Each end of a motor's wound core needs a piece that keeps the copper off the iron and holds the end turns in place. Two go into a motor, 60,000 a year.

Neighbours, from the motor's axis:
- Core: 56 mm bore, twelve teeth 7 mm wide, slot floors at 36.8 mm, tooth shoes out to 29.4 mm, slot mouths 2.3 mm. Paper slot liners pass through to the piece's outer face.
- Coils: one round each tooth, between radii 29.9 and 36.5. Their end turns build up to 4.9 mm high.
- Rotor: 55 mm across, turning inside.
- Castings: pads from radius 39.2 outward; more than 3.5 mm off the core, also bolt bosses from radius 38.5.

Needs:
- At least 2.5 mm of creepage from wire to core, at 200 V.
- It withstands winding tension and 130 °C, and does not feed a flame.

The piece has to insulate, stand up to the winder and stay stiff when hot. Glass-filled, flame-retardant PBT does this, and moulding forms the whole shape in one shot, parted at the flat side that lies on the core.

A 3 mm plate gives the creepage. It has the core's own slot openings, so the liners pass through, and a 56.2 mm bore. Its outside stops at radius 39, short of the casting's pads.

Over each tooth stand two fences, 9 mm wide. The inner one, 1.2 mm thick, keeps the coil off the rotor; the outer one, 1.3 mm thick, keeps it off the casting. Both rise 5.2 mm above the plate, just over the 4.9 mm of the end turns, and taper by 0.8 degrees so that they leave the mould.

The model, in CadQuery:

```python
"""End insulator."""

from math import cos, radians, sin
import cadquery as cq

TEETH, BORE_R, TOOTH_W, SHOE, SLOT_FLOOR, SLOT_MOUTH, SLOT_R = 12, 28, 7, 29.4, 36.8, 2.3, 0.5
END_T, END_WALL, END_H, END_TAB_W, END_OUT_R = 3, 1.3, 8.2, 9, 39  # END_T is the creepage from wire to core


def slots():
    """The outline of one of the twelve slots between the teeth, along +X, with its mouth to the bore."""
    half = radians(180 / TEETH)
    side = [(SHOE, TOOTH_W / 2), (SLOT_FLOOR, TOOTH_W / 2)]
    side = [(u * cos(half) + v * sin(half), v * cos(half) - u * sin(half)) for u, v in side]
    lip = (SHOE - SLOT_MOUTH / 2 * sin(half)) / cos(half)
    lower = [(BORE_R - 2, -SLOT_MOUTH / 2), (lip, -SLOT_MOUTH / 2), *side]
    return lower + [(SLOT_FLOOR / cos(half), 0)] + [(x, -y) for x, y in reversed(lower)]


def stator_window():
    slot = (
        cq.Workplane("XY")
        .polyline(slots())
        .close()
        .extrude(END_T)
        .edges("|Z")
        .filter(lambda e: abs(e.Center().y) > SLOT_MOUTH or abs(e.Center().y) < 0.01)
        .fillet(SLOT_R)
        .val()
    )
    return (
        cq.Workplane("XY")
        .polarArray(0, 180 / TEETH, 360, TEETH)
        .eachpoint(lambda loc: slot.moved(loc))
    )


corner_r = (SLOT_FLOOR + END_WALL) / cos(radians(180 / TEETH))
corner_angles = [radians((2 * i + 1) * 180 / TEETH) for i in range(TEETH)]

insulator = (
    cq.Workplane("XY")
    .polyline([(corner_r * cos(a), corner_r * sin(a)) for a in corner_angles])
    .close()
    .extrude(END_T)
    .intersect(cq.Workplane("XY").circle(END_OUT_R).circle(BORE_R + 0.1).extrude(END_T))
    .cut(stator_window())
)

# fences that keep each coil off the rotor and the housing
for middle, thick in ((SHOE - 0.6, 1.2), (SLOT_FLOOR + END_WALL / 2, END_WALL)):
    fences = (
        cq.Workplane("XY", origin=(0, 0, END_T))
        .polarArray(middle, 0, 360, TEETH)
        .rect(thick, END_TAB_W)
        .extrude(END_H - END_T, taper=0.8)
    )
    insulator = insulator.union(fences)

result = insulator
```
